We need a tension member to join a puller's frame to its jaw. They work in pairs, one on each side of a 9 mm wide boss, at both ends. Pivot centres are 30 mm apart, with 8 mm of clear radius round each.

The pivots are 5 mm bolts, 20 mm long under the head. They are plain for the first 12.6 mm and threaded M5 beyond. A 4.7 mm high nut must clamp the pair without reaching the end of its thread, and at least one 0.8 mm pitch must show past it.

The worst pull is 4.0 kN a pair. The tool is kept oiled in a workshop. Quantity: 300,000 a year.

The bolt settles the thickness. Two links and the 9 mm boss must outreach the 12.6 mm plain shank, so each needs more than 1.8 mm. To leave a pitch showing past the nut, each must stay under 2.75 mm. Strip of 13 gauge, 2.28 mm, fits between.

At 300,000 a year a flat shape pierced and blanked in a progressive die is the cheap answer. The ends are round and the width is 13 mm, leaving 3.85 mm of metal beside each 5.3 mm hole. The net section carries 2,000 / (7.7 x 2.28) = 114 MPa.

The eyes work harder. On the nut side only 1.3 mm of plain shank bears in the link, at 2,000 / (5 x 1.32) = 303 MPa. The material is therefore C45, hardened and tempered.

CAD program (CadQuery, mm):

```python
"""Link."""

import cadquery as cq

PIVOT_HOLE = 5.3  # ISO 273 fine
LINK_PITCH, LINK_WIDTH, LINK_THICK = 30, 13, 2.28  # 13 gauge strip

link = (
    cq.Workplane("XY")
    .center(0, LINK_PITCH / 2)
    .slot2D(LINK_PITCH + LINK_WIDTH, LINK_WIDTH, 90)
    .pushPoints([(0, -LINK_PITCH / 2), (0, LINK_PITCH / 2)])
    .circle(PIVOT_HOLE / 2)
    .extrude(LINK_THICK)
)

result = link
```
